A 2 kW servo motor turns the base of a robot arm through this pinion. From the motor's mounting face, its shaft is 22 mm in diameter and 55 long, with an M6 thread in the end and a 6 × 6 × 32 key from 18 to 50 mm that stands 2.5 mm proud. The mating gear has 115 teeth of module 1.5, stands 109.5 mm away, and its face lies from 59 to 77 mm. Motor and pinion are lowered together through a 53 mm bore. The pinion runs in grease at up to 3000 rpm and carries 10.2 N m at peak, in both directions. Yearly need: 300.

The mating gear starts 4 mm beyond the end of the shaft, so the teeth must stand out ahead of it. The pinion has 31 teeth, 22 mm wide, from 57 to 79 mm, which covers the gear with 2 mm over at each side. Its tip diameter of 49.5 mm passes the 53 mm bore with 1.75 mm a side.

Behind the teeth the hub is 38 mm. That is below the root diameter of 42.75 mm, so the hob runs out freely. The keyed bore ends in a shoulder at 55 mm, and a 29 mm groove near its end lets the keyway's cutter run out. The key sees 10.2 / 0.011 = 930 N, about 14 MPa on its flank.

An M6 screw, sunk in the toothed end, clamps through a 15 mm web into the shaft. The part is 42CrMo4, turned, slotted and hobbed, with induction-hardened teeth for the constant reversals.

The part in build123d (millimetres):

```python
"""J1 pinion."""

import math
from typing import NamedTuple
from build123d import *

class Holes(NamedTuple):
    """Holes that go down from their places. A spot is a counterbore (diameter, height) that stands on the place."""
    places: list
    d: float
    depth: float
    kind: str = "clear"  # clear, blind, tapped, tapped through, reamed
    spot: tuple = ()
    pitch: float = 0


class Bore(NamedTuple):
    """A stepped bore that goes down from its place: (diameter, depth, lead-in) for each step."""
    at: Location
    steps: list


class Motor(NamedTuple):
    side: float
    flange: float
    length: float
    spigot: float
    spigot_height: float
    pcd: float
    screws: int
    m: int
    shaft: float
    shaft_length: float
    key: tuple  # width, length, depth in the shaft, depth in the hub
    end_thread: int
    power_at: float  # behind the flange
    signal_at: float


def facing(way, x=0, y=0, z=0):
    """A place whose z looks along "+X", "-Y" and so on."""
    normal = Vector(*[(way[1] == name) * (1 if way[0] == "+" else -1) for name in "XYZ"])
    return Plane((x, y, z), x_dir=(0, 1, 0) if way[1] == "X" else (1, 0, 0), z_dir=normal).location


def polar(radius, angle):
    return radius * math.cos(math.radians(angle)), radius * math.sin(math.radians(angle))


PITCH = {3: 0.5, 4: 0.7, 5: 0.8, 6: 1, 8: 1.25, 10: 1.5, 12: 1.75, 16: 2}
CLEAR = {3: 3.4, 4: 4.5, 5: 5.5, 6: 6.6, 8: 9, 10: 11, 16: 18}
DRILL_POINT = 140
LEAD = 0.5  # lead-in on bores and spigots
SERVO_130 = Motor(130, 12, 150, 110, 6, 145, 4, 8, 22, 55, (6, 32, 3.5, 2.8), 6, 91, 180)
MODULE = 1.5
PINION_TEETH = 31
BACKLASH = 0.08
PINION_HUB, PINION_SPAN, PINION_FACE, PINION_SEAT = 38, (12, 79), 22, 70  # from the motor's flange


def revolved(profile, at=Location()):
    """A solid of revolution about the place's z, from corners (r, z) or (r, z, fillet)."""
    face = Face(Wire.make_polygon([(p[0], 0, p[1]) for p in profile]))
    for r, z, radius in (p for p in profile if len(p) == 3):
        face = face.fillet_2d(radius, face.vertices().sort_by_distance((r, 0, z))[:1])
    return at * Solid.revolve(face, 360, Axis.Z)


def stepped(steps, side=1, lead=LEAD):
    """Corners (r, z) of the steps (diameter, from z, to z) of an outside (side 1) or a bore (-1), with their edges broken."""
    corners = []
    for k, (d, low, high) in enumerate(steps):
        free = [not 0 <= n < len(steps) or side * (d - steps[n][0]) > 3 * lead for n in (k - 1, k + 1)]
        corners += [(d / 2 - side * lead, low), (d / 2, low + lead)] if free[0] and lead else [(d / 2, low)]
        corners += [(d / 2, high - lead), (d / 2 - side * lead, high)] if free[1] and lead else [(d / 2, high)]
    return corners


def turned(outside, inside=(), lead=LEAD):
    bore = stepped(inside, -1, lead) if inside else [(0, outside[0][1]), (0, outside[-1][2])]
    return revolved(stepped(outside, 1, lead) + bore[::-1])


def tap_drill(holes):
    return round(holes.d - (holes.pitch or PITCH[holes.d]) + 0.01, 1)


def drilled_depth(holes):
    """How deep the drill's full diameter goes in a blind hole."""
    return holes.depth + (2.5 * PITCH[holes.d] if holes.kind == "tapped" else 1)


def point_length(d):
    return d / 2 / math.tan(math.radians(DRILL_POINT / 2))


def drill(*sets):
    tools = []
    for holes in sets:
        r, low = holes.d / 2, -holes.depth
        mouth = [(0, holes.spot[1]), (holes.spot[0] / 2, holes.spot[1]), (holes.spot[0] / 2, 0), (r, 0)] if holes.spot else [(0, 0.2), (r, 0.2)]
        floor = [(0, low - point_length(holes.d) * (holes.kind == "blind"))]
        if holes.kind in ("tapped", "reamed"):
            core = tap_drill(holes) if holes.kind == "tapped" else holes.d - 0.2
            floor = [(core / 2, low), (core / 2, -drilled_depth(holes)), (0, -drilled_depth(holes) - point_length(core))]
        tool = revolved([*mouth, (r, low), *floor])
        tools += [place * tool for place in holes.places]
    add(tools, mode=Mode.SUBTRACT, clean=False)


def bore(*bores):
    for one in bores:
        corners, top = [(0, 0)], 0
        for d, depth, lead in one.steps:
            corners += [(d / 2 + lead, -top), (d / 2, -top - lead)] if lead else [(d / 2, -top)]
            corners.append((d / 2, -depth))
            top = depth
        add(revolved([*corners, (0, -top)], one.at), mode=Mode.SUBTRACT)


def keyway(shaft, key, low, high):
    """Cuts a hub's keyway, along x."""
    with Locations((0, 0, low)):
        Box(shaft / 2 + key[3], key[0], high - low, align=(Align.MIN, Align.CENTER, Align.MIN), mode=Mode.SUBTRACT)


def half_tooth(teeth, radius):
    """Half the angle that an involute tooth fills at this radius."""
    pressure, pitch = math.radians(20), MODULE * teeth / 2
    roll = math.acos(min(1, pitch * math.cos(pressure) / radius))
    return (math.pi * MODULE / 2 - BACKLASH) / (2 * pitch) + math.tan(pressure) - pressure - math.tan(roll) + roll


def spur_outline(teeth):
    """Involute teeth, the first one on x."""
    pitch = MODULE * teeth / 2
    radii = [pitch + MODULE * h for h in (-1.25, -0.8, -0.4, 0, 0.5, 1.05)]
    edges = []
    for k in range(teeth):
        rise, fall, following = ([polar(r, 360 * n / teeth + side * math.degrees(half_tooth(teeth, r))) for r in radii] for n, side in ((k, -1), (k, 1), (k + 1, -1)))
        edges += [Edge.make_spline(rise), Edge.make_line(rise[-1], fall[-1]), Edge.make_spline(fall[::-1]), Edge.make_line(fall[0], following[0])]
    return Wire(edges)


PINION = [(PINION_HUB, PINION_SPAN[0], PINION_SPAN[1] - PINION_FACE), (MODULE * (PINION_TEETH + 2), PINION_SPAN[1] - PINION_FACE, PINION_SPAN[1])]
PINION_SHAFT_BORE = Bore(facing("-Z", z=PINION_SPAN[0]), [(SERVO_130.shaft, SERVO_130.shaft_length - PINION_SPAN[0], LEAD)])
PINION_SCREW_HOLE = Holes([Pos(0, 0, PINION_SEAT)], CLEAR[6], PINION_SEAT - SERVO_130.shaft_length, spot=(11, PINION_SPAN[1] - PINION_SEAT))
PINION_KEYWAY = (PINION_SPAN[0], SERVO_130.shaft_length - 3)
RUN_OUT_D, RUN_OUT = 29, (SERVO_130.shaft_length - 4.5, SERVO_130.shaft_length - 0.5)  # the keyway's cutter ends in this groove


def cut_teeth(teeth, low, high):
    gaps = Face(Wire.make_circle(MODULE * (teeth + 4) / 2), [spur_outline(teeth)])
    extrude(Pos(0, 0, low - 1) * gaps, high - low + 2, dir=(0, 0, 1), mode=Mode.SUBTRACT, clean=False)


with BuildPart() as pinion:
    add(turned(PINION))
    bore(PINION_SHAFT_BORE)
    drill(PINION_SCREW_HOLE)
    add(turned([(RUN_OUT_D, *RUN_OUT)], lead=0), mode=Mode.SUBTRACT)
    keyway(SERVO_130.shaft, SERVO_130.key, *PINION_KEYWAY)
    cut_teeth(PINION_TEETH, PINION_SPAN[1] - PINION_FACE, PINION_SPAN[1])

result = pinion.part
```
